Each battery of a rental survey boat sits in a tray and must stay there if the boat is dropped or rolled over, yet come out by hand in seconds. Design the piece that goes across its top.

Datum: the centre of the battery's top, 270 x 114 mm. The tray's ends stand 2 mm above it, with an M4 thread 151.3 mm to each side for a thumb screw, on flats that reach out to 159. Two soft cushions, 36 x 26 x 3, press on the battery 110 mm to each side. A carrying handle is sunk in the middle. At one end a plug 28 mm across stands 110 along and 36 to the side.

The battery weighs 6.5 kg. Reckon with 3 g upwards, about 190 N. Damp, salty air. Two per boat, so 200 a year.

A flat strap along the battery does this with no bend at all, since both tray ends stand at one height. It is cut by laser from 5052 sheet, which resists the salt.

The plug's edge comes within 22 mm of the middle line. A width of 30 mm, 15 to each side, stays 7 clear of it and still covers the cushions' 26.

Each cushion passes 95 N to the strap 41 mm from its screw, which bends it with 3.9 N m. At 3.04 mm thickness that is about 85 MPa, under half the sheet's yield of some 195. A strap of 2 mm would see 196 and have no margin.

The strap is 318.6 mm long and so ends flush with the flats. Its corners are rounded to 6 mm, because it is taken off by hand. Two 4.5 mm holes take the thumb screws. Lying 2 mm above the battery, it squeezes the 3 mm cushions by 1.

CAD program (build123d, mm):

```python
"""Hold-down. The origin is the middle of the strap's underside, 2 mm above the centre of the battery's top; x runs along the battery, z up."""

from build123d import *

CLEAR = {3: 3.4, 4: 4.5, 5: 5.5, 6: 6.6}  # clearance holes
PACK = (270, 114, 115)
TRAY_FLANGE = 24
STRAP_W = 30
STRAP_T = 3.04
TRAY_HALF = (PACK[0] / 2 + 0.3, PACK[1] / 2 + 0.3)
STRAP_SCREW = TRAY_HALF[0] + 16

with BuildPart() as strap:
    with BuildSketch():
        RectangleRounded(2 * (TRAY_HALF[0] + TRAY_FLANGE), STRAP_W, 6)
        with GridLocations(2 * STRAP_SCREW, 0, 2, 1):
            Circle(CLEAR[4] / 2, mode=Mode.SUBTRACT)
    extrude(amount=STRAP_T)

result = strap.part
```
